A cage drinker is an upturned bottle with a sloping drinking tube. This part closes the bottle's neck and holds the tube.

Datum: the seat of the seal on the bottle's axis, z up into the bottle, x toward the cage.
- Neck: 32 mm outside, from z = 1.6 up; thread 4 mm pitch, 0.8 mm proud, 1.5 turns. The bottle's shoulder starts at z = 12.5.
- Flat seal: 33.5 mm outside, 27 mm bore, 2 mm thick, pressed to 1.6 mm.
- Tube: stainless, 8 mm outside, 7 mm bore. Its axis passes x = 12, z = -18, sloping 38 degrees below level toward +x. 10 mm of it lies behind that point, with a 0.5 mm bead halfway; 54 mm lies beyond.
- Cage bars begin 32.5 mm from the bottle's axis.
- Water and rising bubbles must pass freely; no leak at 2.1 kPa.
- The animal pushes the tube's tip with 10 N.
- Unscrewed by hand for filling. 20,000 a year.

A tube that is pushed and gnawed would work loose from a press fit, so I injection mould the cap in PP round the tube's root. The plastic closes over the bead and keys it, with no second seal to leak.

A 12 mm high skirt, 39.5 mm across, carries one turn of thread and stops 0.5 mm short of the bottle's shoulder. Below it a flat ring seats the seal, and a cup 18 mm deep leads the water to the tube. Inside the cup a block surrounds the root but leaves its end open, so the full 7 mm bore serves water and bubbles.

A 12 mm thick socket carries the grip a little way outside the cup, so about 12 mm of tube is held. With 10 N at the tip, some 60 mm away, the plastic sees about 6 x 600/(8 x 12²) = 3 MPa, well within PP. The thread is coarse and shallow, so the cap can strip off its core.

The model, in FreeCAD:

```python
"""Spout cap. Moulded round the root of the sipper tube."""

import FreeCAD as App
import Part
from FreeCAD import Vector
from math import copysign, cos, radians, sin, tan

NECK_D, THREAD_PITCH, THREAD_DEPTH, THREAD_Z = 32, 4, 0.8, 4.2  # neck thread
CAP_D, CAP_H, CAP_WALL, CAP_BORE = 39.5, 12, 2, NECK_D / 2 + THREAD_DEPTH + 0.25
CUP_D, CUP_H = 32, 18
SOCKET_D, SOCKET_X, SOCKET_L = 12, 12, 2
TUBE_D, TUBE_DIP, TUBE_ROOT, TUBE_TIP = 8, 38, -10, 54
SPOUT = App.Placement(
    Vector(SOCKET_X, 0, -CUP_H),
    App.Rotation(
        Vector(0, 1, 0),
        Vector(sin(radians(TUBE_DIP)), 0, cos(radians(TUBE_DIP))),
        Vector(cos(radians(TUBE_DIP)), 0, -sin(radians(TUBE_DIP))),
        "ZXY",
    ),
)


def turned(points):
    """A half profile in XZ, revolved about Z."""
    profile = Part.makePolygon([Vector(x, 0, z) for x, z in points + points[:1]])
    return Part.Face(profile).revolve(Vector(0, 0, 0), Vector(0, 0, 1), 360)


def thread(r, depth, z, turns):
    """A coarse ridge that stands out from the radius r by depth."""
    root = r - copysign(0.3, depth)
    helix = Part.makeHelix(THREAD_PITCH, THREAD_PITCH * turns, r)
    helix.translate(Vector(0, 0, z))
    profile = Part.makePolygon([
        Vector(root, 0, z - 1.2),
        Vector(r + depth, 0, z - 0.4),
        Vector(r + depth, 0, z + 0.4),
        Vector(root, 0, z + 1.2),
        Vector(root, 0, z - 1.2),
    ])
    return Part.Wire(helix).makePipeShell([profile], True, True)


def cup(inset):
    r, floor = CUP_D / 2 - inset, inset - CUP_H
    body = turned([(0, 0), (0, floor), (r - 1, floor + 0.5), (r, 0)])
    rim = [e for e in body.Edges if all(abs(v.Z - floor - 0.5) < 1e-5 for v in e.Vertexes)]
    return body.makeFillet(6 - inset, rim)


def cup_room():
    """The inside of the cup, less the block that holds the tube's root."""
    half = SOCKET_D / 2 - 0.5
    profile = Part.makePolygon([
        Vector(half + 0.5, -CUP_H, TUBE_ROOT),
        Vector(half, half, TUBE_ROOT),
        Vector(-half, half, TUBE_ROOT),
        Vector(-half - 0.5, -CUP_H, TUBE_ROOT),
        Vector(half + 0.5, -CUP_H, TUBE_ROOT),
    ])
    block = Part.Face(profile).extrude(Vector(0, 0, CUP_D))
    block.Placement = SPOUT
    return cup(CAP_WALL).cut(block)


def tube_body():
    r, bead = TUBE_D / 2, TUBE_ROOT / 2
    return turned([(0, TUBE_ROOT), (r, TUBE_ROOT), (r, bead - 1), (r + 0.5, bead), (r, bead + 1),
                   (r, TUBE_TIP), (0, TUBE_TIP)])


socket = turned([(0, TUBE_ROOT), (SOCKET_D / 2, TUBE_ROOT), (SOCKET_D / 2, SOCKET_L - 1), (0, SOCKET_L + 2)])
socket.Placement = SPOUT
tube = tube_body()
tube.Placement = SPOUT
bore = Part.makeCone(CAP_BORE + 0.1 - CAP_H * tan(radians(1)), CAP_BORE + 0.1, CAP_H)

cap = turned([(0, -4), (CUP_D / 2 - 1, -4), (CAP_D / 2 - 0.3, -0.5), (CAP_D / 2, CAP_H), (0, CAP_H)])
cap = cap.fuse(cup(0)).fuse(socket)
cap = cap.cut(cup_room()).cut(tube).cut(bore)
cap = cap.fuse(thread(CAP_BORE, -THREAD_DEPTH, THREAD_Z + 1.3, 1))  # its flank lies on the neck's thread

result = cap
Part.show(result)
```
